Two half-cases full of electronics close round a drone's arm tube. Water must not enter where the tube comes in.

- The cases' end wall is 2 mm thick. Together the halves leave an opening 58 mm wide and 63 mm high, with corners of 28 mm radius.
- The tube is 50 mm across. It passes 2.4 mm above the opening's centre, tilted by 5° in the vertical plane.
- The part is slid along the tube before the cases close on it with four small screws each, so it must yield easily.
- Rain, drifting pesticide and a garden hose; no standing pressure.
- The cases are opened for repair.
- 80,000 a year.

The gap between tube and case is uneven: 4 mm at the sides and top, nearly 9 mm below. Solid rubber would need a moulded shape and would push back hard on small screws. Closed-cell EPDM foam fills it from a flat sheet, cut on a steel rule.

The outline is the opening enlarged by 0.9 mm all round. The hole is 48.2 mm, so it also grips the tube by 0.9 mm. At the sides, 5.8 mm of foam is pressed into 4 mm, about 30%.

The hole is set 2.4 mm above the outline's centre, where the tube passes. The foam is soft enough to take up the 5° tilt, so the hole can be cut square.

It is 5 mm thick against a 2 mm wall, so foam stands out on both faces and the edge of the case beds into it.

The model, in CadQuery:

```python
"""Tube gasket, drawn flat: the origin is the opening's centre, y points up and z into the cases."""

import math
import cadquery as cq

TUBE_D = 50
POD_CANT, NECK_X = 5, -140  # the tube's tilt; its axis is level with the opening's centre at NECK_X, 28 mm inside the cases' end
CASE_END = -168
FOAM_T = 5
FOAM_GRIP = 0.9
TUBE_NOTCH_R = 29
TUBE_GASKET_X = CASE_END - 1.5


def tan(degrees):
    return math.tan(math.radians(degrees))


def arm_axis_z(x):
    return (NECK_X - x) * tan(POD_CANT)


width = 2 * (TUBE_NOTCH_R + FOAM_GRIP)
height = 2 * (TUBE_NOTCH_R + arm_axis_z(CASE_END) + FOAM_GRIP)
radius = TUBE_NOTCH_R - 1 + FOAM_GRIP
thickness = FOAM_T

result = (
    cq.Workplane("XY")
    .rect(width, height)
    .extrude(thickness)
    .edges("|Z")
    .fillet(radius)
    .faces(">Z")
    .workplane(origin=(0, arm_axis_z(TUBE_GASKET_X + FOAM_T / 2), 0))
    .hole(TUBE_D - 2 * FOAM_GRIP)
)
```
